The base of an indoor mobile robot needs a cover over its electronics, 100 a year. Heights are from the floor; x and y are from the base's middle.

- Above: a steel cabinet floor at 350 mm. It rests on four posts at x ±300, y ±120, whose 20 mm necks pass through the cover. Rubber washers on the posts, with their free tops at 348 mm, hold the cover up against that floor.
- The cabinet floor has an opening from x -265 to 175, y -90 to 165, extended to y -195 for x below -140. Battery and cables pass here. An 80 mm air hole is at (326, -174).
- Laser scanners, 84 mm across and up to 309 mm high, stand at (392, 236) and diagonally opposite. Their scan plane at 207 mm must stay clear.
- A camera 99 x 23 mm looks forward at 284 mm height.
- Stay within 950 x 650 mm.
- The cover carries only itself.

At 100 covers a year, a part this large suits vacuum forming on a one-sided tool. I use ABS with a 3 mm wall, since the posts take the cabinet's weight.

The shell is 890 x 580 mm and runs from 217 to 350 mm. Its lower edge stays 10 mm above the scan plane. The side walls lean in by 5.5 mm over 99 mm, about 3 degrees, so the shell leaves the tool. Above them a rounded shoulder rises to the flat top. The 58 mm plan corners leave room for the scanners.

All openings are routed after forming. Those for battery and cables are 8 mm larger all round than the cabinet floor's, so the plastic edge stays out of the way; the air hole matches the floor's. The post holes are 22 mm, 2 mm wider than the necks, which allows for shrinkage and position. The camera looks through a round-ended slot of 112 x 25 mm. The top's underside is at 347 mm, so the washers are squeezed by 1 mm and hold the shell without screws.

The model, in CadQuery:

```python
"""Upper shell."""

import math
import cadquery as cq

BASE_L, BASE_W, BASE_R = 890, 580, 58
SHELL_LOW = 217
SHELL_TOP = 350
COVER_WALL = 3
SHELL_RIM = [(0, SHELL_LOW), (5.5, 316, 10), (36, 325, 20), (50, SHELL_TOP, 8)]  # inset, height, radius
EYE_SLOT, EYE_Z = (112, 25), 284  # window of the forward camera
POST_AT = (300, 120)
POST_NECK = 20
HATCH = (-265, -140, -195)  # cable way into the cabinet: from x, to x, and its outer edge
BAY = (175, -90, 165)  # it widens where the battery lifts out: to x, from y, to y
AIR_INLET = (326, -174)
AIR_INLET_D = 80


def beside(line, gap):
    """An open line of points moved to its left, with its radii kept concentric."""
    ways = [(cq.Vector(b[:2]) - cq.Vector(a[:2])).normalized() for a, b in zip(line, line[1:])]
    moved = []
    for p, a, b in zip(line, [ways[0], *ways], [*ways, ways[-1]]):
        q = cq.Vector(p[:2]) + cq.Vector(0, 0, 1).cross(a + b) * (gap / (1 + a.dot(b)))
        moved.append((q.x, q.y, p[2] - gap * math.copysign(1, a.cross(b).z)) if len(p) > 2 else (q.x, q.y))
    return moved


def shell_body(wall=0):
    """The upper shell as a solid: its rim is swept round the plan. With a wall, the room inside."""
    rim = beside([*SHELL_RIM, (BASE_R - 1, SHELL_TOP)], -wall)
    rim[0] = (rim[0][0], SHELL_LOW)
    outline = [p[:2] for p in rim] + [(BASE_R - 1, SHELL_LOW), rim[0]]
    profile = cq.Sketch().polygon(outline)
    for x, y, radius in rim[1:-1]:
        profile = profile.reset().vertices(cq.selectors.NearestToPointSelector((x, y, 0))).fillet(radius)
    profile.reset()

    x, y = BASE_L / 2, BASE_W / 2
    plan = (
        cq.Workplane("XY")
        .moveTo(BASE_R - x, -y)
        .lineTo(x - BASE_R, -y)
        .tangentArcPoint((x, BASE_R - y), relative=False)
        .lineTo(x, y - BASE_R)
        .tangentArcPoint((x - BASE_R, y), relative=False)
        .lineTo(BASE_R - x, y)
        .tangentArcPoint((-x, y - BASE_R), relative=False)
        .lineTo(-x, BASE_R - y)
        .tangentArcPoint((BASE_R - x, -y), relative=False)
        .close()
    )
    core = (
        cq.Workplane("XY", origin=(0, 0, SHELL_LOW))
        .rect(BASE_L - 2 * BASE_R + 4, BASE_W - 2 * BASE_R + 4)
        .extrude(SHELL_TOP - wall - SHELL_LOW)
        .edges("|Z")
        .fillet(2)
    )
    return cq.Workplane("YZ", origin=(BASE_R - x, -y, 0)).placeSketch(profile).sweep(plan).union(core)


def between(x0, x1, y0, y1, corner, grow=0):
    return (
        cq.Workplane("XY", origin=((x0 + x1) / 2, (y0 + y1) / 2, SHELL_TOP - 5))
        .rect(x1 - x0 + 2 * grow, y1 - y0 + 2 * grow)
        .extrude(5)
        .edges("|Z")
        .fillet(corner + grow)
    )


SHELL_WINDOWS = {"battery opening": between(HATCH[0], *BAY, 15, 8), "cable hatch": between(*HATCH, BAY[1] + 40, 15, 8)}

shell = (
    shell_body()
    .cut(shell_body(COVER_WALL))
    .copyWorkplane(cq.Workplane("XY", origin=(0, 0, SHELL_TOP)))
    .rarray(2 * POST_AT[0], 2 * POST_AT[1], 2, 2)
    .circle((POST_NECK + 2) / 2)
    .cutBlind(-5)
    .copyWorkplane(cq.Workplane("XY", origin=(0, 0, SHELL_TOP)))
    .moveTo(*AIR_INLET)
    .circle(AIR_INLET_D / 2)
    .cutBlind(-5)
)
for window in SHELL_WINDOWS.values():
    shell = shell.cut(window)
eye = cq.Workplane("YZ", origin=(BASE_L / 2 - 12, 0, EYE_Z)).slot2D(*EYE_SLOT).extrude(12)

result = shell.cut(eye)
```
